- Clamps the inner ring of a bearing on a ball screw's drive end, and must not work loose at 6,000 rpm with reversals.
- Datum: the bearing's outer face; distances run toward the shaft's end.
- Inner ring: 8 mm bore, 13 mm outside.
- Shaft: M8 x 1 thread from 1 mm inside the bearing to 7 mm, then plain 6 mm to its end at 23.5 mm. A coupling needs the last 7 mm.
- A fixed ring surrounds the first 7 mm, with a 14.5 mm bore.
- Beyond it the cover's bore is 24.2 mm. A radial hole at 10.6 mm lets a thin key through.
- Thrust 150 N either way.
- 3,000 a year.

The fixed ring leaves no room for a spanner at the bearing, so the nut is a sleeve that reaches out past it. At 12.5 mm across it clears the ring by 1 mm all round and still bears on the inner ring alone. It is 15.5 mm long, which leaves 8 mm of shaft for the coupling. A collet grips its round outside for tightening.

The M8 x 1 thread is 8.5 mm long, more than the 7 mm of thread outside the bearing, and the shaft's thread starts 1 mm inside it, so the nut seats before either thread runs out. Beyond it the bore is 7 mm and passes the 6 mm shaft freely.

An M3 cross thread at 10.6 mm lies under the cover's radial hole. A set screw there presses on the plain shaft and spares the thread.

It is turned from free-cutting steel, which suits small threads, and nickel plated against rust.

The model, in OpenSCAD:

```openscad
// Shaft nut. Origin: the face that presses on the bearing's inner ring.

$fn = 96;
eps = 0.01;

YOKE_T = 10;
YOKE_GAP = 4;
FRONT_T = 8;
HOUSING_L = 184;
FRONT_AT = YOKE_T + YOKE_GAP;
HOUSING_AT = FRONT_AT + FRONT_T;
REAR_AT = HOUSING_AT + HOUSING_L;
LEAD_IN = 0.3;
RADIAL_M = 3;
RADIAL_AT = 29.6;
BEARING_BORE = 8;
BEARING_W = 11;
BEARING_SEAT = 8;
BEARING_AT = REAR_AT + BEARING_SEAT;
CLAMP_AT = BEARING_AT + BEARING_W;
SHAFT_NUT_D = 12.5;
SHAFT_NUT_L = 15.5;
SHAFT_NUT_BORE = 7;
SHAFT_NUT_THREAD = 8.5;
LOCK_AT = REAR_AT + RADIAL_AT - CLAMP_AT;  // the set screw lies under the cover's radial hole

r = SHAFT_NUT_D / 2;
thread = BEARING_BORE / 2;
bore = SHAFT_NUT_BORE / 2;

// The (radius, z) section of the nut, to revolve about Z.
module half_section() {
    polygon([
        [thread + LEAD_IN, 0],
        [r - LEAD_IN, 0],
        [r, LEAD_IN],
        [r, SHAFT_NUT_L - LEAD_IN],
        [r - LEAD_IN, SHAFT_NUT_L],
        [bore, SHAFT_NUT_L],
        [bore, SHAFT_NUT_THREAD],
        [thread, SHAFT_NUT_THREAD],
        [thread, LEAD_IN]
    ]);
}

module nut() {
    difference() {
        rotate_extrude() half_section();
        translate([0, 0, LOCK_AT])
            rotate([90, 0, 0])
                cylinder(d = RADIAL_M, h = r + eps);
    }
}

nut();
```
